A drone's rotor has two blades that fold on pivots, and this part closes the hub over them. Its neighbour below is a flat plate on the motor. From the rotor's axis, M8 pivot bolts rise 62 mm to either side, each inside a 14 mm bush that stands 19.4 mm above the plate. The blade roots round the bushes are 48 mm across and must stay free to turn. Each is 16 mm thick and lies between two 1 mm washers; above them a disc spring, 28 mm across and 1.4 mm high as fitted, pushes up on this part with 600 N. Two M6 screws, 20 mm to either side on the same line, come down through this part and the plate into the motor. Each blade pulls outward with 5 kN at full speed and also tries to bend upward under lift. Chemicals and rain reach it; the yearly need is 240,000.

The bar has to reach down to the plate between the blades as well as bridge them, so it needs two posts. Cutting those from solid would waste most of the block, and sheet can't give them. I forge it in 6061-T6, with 7° of draft on the bar and 4° on the posts. In a sharp corner between post and bar the metal could lap in the die and a crack could start, so each post runs into the bar with a 3 mm radius. The bar's top edge is rounded by 1.5 mm, so that the metal fills the die there too.

The posts are 15 mm at the root and 19.4 mm long, the same as the bushes. They are faced after forging, in the set-up that drills all four holes. The forging has 1 mm to spare for this on the posts. Under the bar, where the bushes bear, a forged face can be a few tenths of a millimetre out of flat, so the forging has 0.5 mm to spare there too, 30 mm across round each pivot hole, faced in the same set-up; then posts and bushes seat together and the screws don't bend the bar. Between a post and a blade root about 11 mm stays free.

The bar is 6 mm thick and 164 mm long. It is about 39 mm wide near the ends, over the blade roots, and waisted to about 28 mm in the middle. Through a pivot hole a blade's full pull gives about 28 MPa. Tumbling and anodising finish it.

CAD program (build123d, mm):

```python
"""Clamp bar. The origin is on the rotor's axis at the bar's underside, 19.4 mm above the plate; x runs through the pivots, and the posts point to -z."""

import math
from build123d import *

SIDES = (1, -1)
DRAFT = 1


def sin(degrees):
    return math.sin(math.radians(degrees))


def tan(degrees):
    return math.tan(math.radians(degrees))


def both_y(half):
    """An outline from its half on one side of the x axis."""
    return half + [(p[0], -p[1], *p[2:]) for p in half[::-1] if p[1]]


def inset(corners, by):
    """The outline of corners (x, y, radius), moved inward."""
    spots = [Vector(*c[:2]) for c in corners]
    hand = math.copysign(1, sum(a.cross(b).Z for a, b in zip(spots, spots[1:] + spots[:1])))
    moved = []
    for k, c in enumerate(corners):
        come, go = (spots[k] - spots[k - 1]).normalized(), (spots[(k + 1) % len(spots)] - spots[k]).normalized()
        spot = spots[k] + Vector(0, 0, hand).cross(come + go) * (by / (1 + come.dot(go)))
        radius = c[2] if len(c) > 2 else 0
        moved.append((spot.X, spot.Y, radius and max(radius - by * math.copysign(1, hand * come.cross(go).Z), 0.3)))
    return moved


def spots(places):
    return [Pos(*p) for p in places]


HERE = Location()
HUB_CIRCLE = 20
HUB_SCREWS = [(HUB_CIRCLE, 0), (-HUB_CIRCLE, 0), (0, HUB_CIRCLE), (0, -HUB_CIRCLE)]
PIVOT_R = 62
ROOT_T = 16
WASHER_T = 1
BAR_T = 6
DISC_SPRING_FITTED = 1.4
DISC_SPRING_Z = ROOT_T + 2 * WASHER_T
BUSH_H = DISC_SPRING_Z + DISC_SPRING_FITTED


def outline(corners, z=0):
    """A closed sketch through corners (x, y) or (x, y, radius)."""
    spots, bends = [Vector(c[0], c[1], z) for c in corners], []
    for k, c in enumerate(corners):
        back, ahead = (spots[k - 1] - spots[k]).normalized(), (spots[(k + 1) % len(spots)] - spots[k]).normalized()
        radius, half = c[2] if len(c) > 2 else 0, back.get_angle(ahead) / 2
        crown = [spots[k] + (back + ahead).normalized() * (radius / sin(half) - radius)] if radius else []
        bends.append([spots[k] + back * (radius / tan(half)), *crown, spots[k] + ahead * (radius / tan(half))])
    edges = []
    for bend, following in zip(bends, bends[1:] + bends[:1]):
        if len(bend) == 3:
            edges.append(Edge.make_three_point_arc(*bend))
        if (following[0] - bend[-1]).length > 1e-6:
            edges.append(Edge.make_line(bend[-1], following[0]))
    return Wire(edges)


def prism(corners, z0, z1, draft=0):
    if not draft:
        return Solid.extrude(Face(outline(corners, z0)), (0, 0, z1 - z0))
    return Solid.make_loft([outline(corners, z0), outline(inset(corners, abs(z1 - z0) * tan(draft)), z1)], ruled=True)


def cone(d, z0, z1, draft=0):
    base, high = Plane((0, 0, z0), x_dir=(1, 0, 0), z_dir=(0, 0, z1 - z0)), abs(z1 - z0)
    return Solid.make_cone(d / 2, d / 2 - high * tan(draft), high, base) if draft else Solid.make_cylinder(d / 2, high, base)


def feature(solid, at=HERE, mode=Mode.ADD):
    """Adds a solid to the piece being built, at one place or a pattern of them."""
    add([place * solid for place in (at if isinstance(at, list) else [at])], mode=mode)


def pad(corners, z0, z1, draft=DRAFT, at=HERE):
    """Extrudes a sketch from z0 to z1; it narrows toward z1 by the draft."""
    feature(prism(corners, z0, z1, draft), at)


def boss(d, z0, z1, draft=DRAFT, at=HERE):
    feature(cone(d, z0, z1, draft), at)


def recess(d, z0, z1, draft=DRAFT, at=HERE):
    feature(cone(d, z0, z1, draft), at, Mode.SUBTRACT)


forged = False

with BuildPart() as bar:
    pad(both_y([(PIVOT_R + 20, 21, 18), (0, 14, 60), (-PIVOT_R - 20, 21, 18)]), 0, BAR_T, 7)
    boss(15, 0, -BUSH_H - forged, 4, spots(HUB_SCREWS[:2]))
    fillet(bar.edges().filter_by(GeomType.CIRCLE).group_by(SortBy.RADIUS)[1], 3)  # the posts' roots; only their ends are smaller circles
    fillet(bar.edges().group_by(Axis.Z)[-1], 1.5)  # the bar's top edge
    if forged:
        boss(30, 0, -0.5, 4, spots([(i * PIVOT_R, 0) for i in SIDES]))  # faced off, so that the bushes seat with the posts
    else:
        recess(6.4, BAR_T, -BUSH_H, 0, spots(HUB_SCREWS[:2]))
        recess(8.2, BAR_T, 0, 0, spots([(i * PIVOT_R, 0) for i in SIDES]))

result = bar.part
```
